- Holds a plug-in module in its cage against a 90 N pull, and lets go when a cam presses its front end down. 300,000 a year.
- x runs back from the module's face, z up from its lowest face, mm.
- Cage hole: takes a post 2.65 wide and 2.6 long, 0.65 below the shell's underside at z = 1.9; holding face at x = 20. The cage's tongue must ride over the post on the way in.
- Release: the post rises at least 0.65, with 22 N on its face.
- Pivot seats: at x = 11, slots 1.6 wide between z = 0.5 and 2.05, from 2.3 to 3.3 each side of the middle.
- Cam: its edge is at x = -5.1, z = 1.3 at rest, and ends at x = -2.4, z = -0.2. About 7 N at first, 8.5 N at the end.
- Return leaf: pushes up at x = 2.3, from z = 0.3. It is 3.2 wide and starts at x = 12.2, with its top at z = 0.5, from the plate that is the pivot seats' floor.
- Overhead: plastic at z = 1.05 up to x = 3, a tie at z = 2.3 from x = 8 to 11.6, a board at z = 4.15.
- Channel: 4.6 wide up to x = 14, and 7.4 from x = 16 to 21.3; then it narrows to 2.85 at its end, x = 22.9.

Between cam and post lies a seesaw. The cam pushes the toe down 1.5 at 13.4 from the pivot, and the post's face is 9 behind it, so the post rises 1.0 and clears its hole by 0.35 before flex and play.

The cranked outline suits a zinc die casting, parted along the middle through the stubs. The toe is only 0.75 thick where plastic lies above it. There the cam's first 7 N, at 8.1, give 57 / 0.413 = 138 MPa, under zinc's yield of a little over 200. From x = 6.1 the arm is 1.3 deep. Behind, it widens to a 7.2 paddle, flush with the shell's underside.

The 1.4 stubs take 45 N each: 45 x 0.55 / 0.269 = 92 MPa. They keep 0.15 of play above, so that plating can't make them pinch. But the leaf pushes up ahead of them, and lifts them off their seats if the toe has room above it. With a gap of only 0.05 under the plastic at x = 3, the toe would tip about the cam's edge and raise the post by 0.05 x 25.1 / 8.1 = 0.155: it would reach only about 0.5 into the cage's hole, not 0.65. So the toe's top lies against the plastic, at z = 1.05 from x = 0 to 3, and is stopped while the stubs are still down. Its tolerance runs upward: 0.01 too high raises the post by 0.01, 0.01 too low by 0.03.

The post has a square face to hold, a ramp for the tongue, and chamfered flanks that find the hole.

The part in FreeCAD (millimetres):

```python
"""Latch rocker."""

import FreeCAD as App
import Part
from FreeCAD import Vector

LENGTH = 65
BELLY = 1.9
POST_X, POST_L, POST_W, POST_H = LENGTH - 45, 2.6, 2.65, 0.65
CARD_Z = BELLY + 2.25  # the board's lower face
CHIN_L = 14
PIVOT_X = -3
PIVOT_Z = 1.9
DIP_X = 3
DIP_Z = 1.05  # the plastic's underside, which stops the toe while the stubs are down
TIE_END = 11.6
LIP_X = -2.1
CAM_Z = -0.6
ROCKER_X = 11
ROCKER_Z = 1.2
ROCKER_W = 4.4
ROCKER_TOE, ROCKER_TIP, PADDLE_X, PADDLE_W, END_PLAY = PIVOT_X + LIP_X, POST_X + POST_L, 16.3, 7.2, 0.3
TOE_T, CRANK_X, ARM_X, ARM_Z, ARM_T = 0.75, -1.5, 6.1, 0.75, 1.3
KNEE_X, KNEE_T, TIP_T, FLANK = 17.3, 0.95, 0.85, 0.3
STUB_D = 1.4
STUB_SPAN = 6.4
PLATE_FRONT = 9.5
PLATE_REAR = 13.4
LEAF_W = 3.2
LEAF_SLIT = 0.6


def face(points):
    """A flat face from its corners."""
    return Part.Face(Part.makePolygon(points + points[:1]))


def across(points, width):
    """Extrudes a side view (x, z) to both sides of y."""
    return face([Vector(x, -width / 2, z) for x, z in points]).extrude(Vector(0, width, 0))


def plan(half, z=0):
    """A view from above, from its half outline (x, y)."""
    outline = [(x, -y) for x, y in half] + half[::-1]
    return face([Vector(x, y, z) for x, y in outline])


def rocker_plan():
    """The arm widens to a paddle, which carries the pull on the post."""
    arm, paddle = ROCKER_W / 2, PADDLE_W / 2
    return plan([(ROCKER_TOE, arm), (CHIN_L + END_PLAY, arm), (PADDLE_X, paddle), (POST_X + 1, paddle),
                 (ROCKER_TIP, POST_W / 2)])


# Seesaw: the cam presses its toe down and so lifts the post out of the cage
cam_z, arm_top = PIVOT_Z + CAM_Z, ARM_Z + ARM_T

# Toe that is cranked down from the cam to pass under the plastic, deep arm, and paddle that lies flush with the shell's underside
toe = [(ROCKER_TOE, cam_z), (CRANK_X, cam_z), (0, DIP_Z), (DIP_X, DIP_Z)]
rocker = across(
    [*[(x, z - TOE_T) for x, z in toe], (ARM_X, ARM_Z), (CHIN_L, ARM_Z), (KNEE_X, BELLY), (ROCKER_TIP, BELLY),
     (ROCKER_TIP, BELLY + TIP_T), (KNEE_X, BELLY + KNEE_T), (TIE_END, arm_top), (ARM_X, arm_top), *toe[::-1]],
    PADDLE_W,
).common(rocker_plan().extrude(Vector(0, 0, CARD_Z)))

# Stubs that stand on the plate, with room between them for its leaf
stubs = Part.makeCylinder(STUB_D / 2, STUB_SPAN, Vector(ROCKER_X, -STUB_SPAN / 2, ROCKER_Z), Vector(0, 1, 0))
leaf_room = across([(PLATE_FRONT, 0), (PLATE_REAR, 0), (PLATE_REAR, ARM_Z), (PLATE_FRONT, ARM_Z)], LEAF_W + LEAF_SLIT)
rocker = rocker.fuse(stubs).cut(leaf_room)

# SFP latch post: a square face to hold, a ramp to ride over the cage's tongue, and flanks that find its hole
foot = BELLY - POST_H
post = plan([(POST_X, POST_W / 2), (ROCKER_TIP, 0.2)], BELLY).extrude(Vector(0, 0, -POST_H))
ramp = across([(POST_X + 1, foot), (ROCKER_TIP, foot), (ROCKER_TIP, BELLY)], POST_W)
rocker = rocker.fuse(post).cut(ramp)
for y in (-POST_W / 2, POST_W / 2):
    flank = face([
        Vector(POST_X, y + FLANK, foot),
        Vector(POST_X, y, foot + FLANK),
        Vector(POST_X, y - FLANK, foot),
        Vector(POST_X, y, foot - FLANK),
    ]).extrude(Vector(POST_L, 0, 0))
    rocker = rocker.cut(flank)

result = rocker.removeSplitter()
Part.show(result)
```
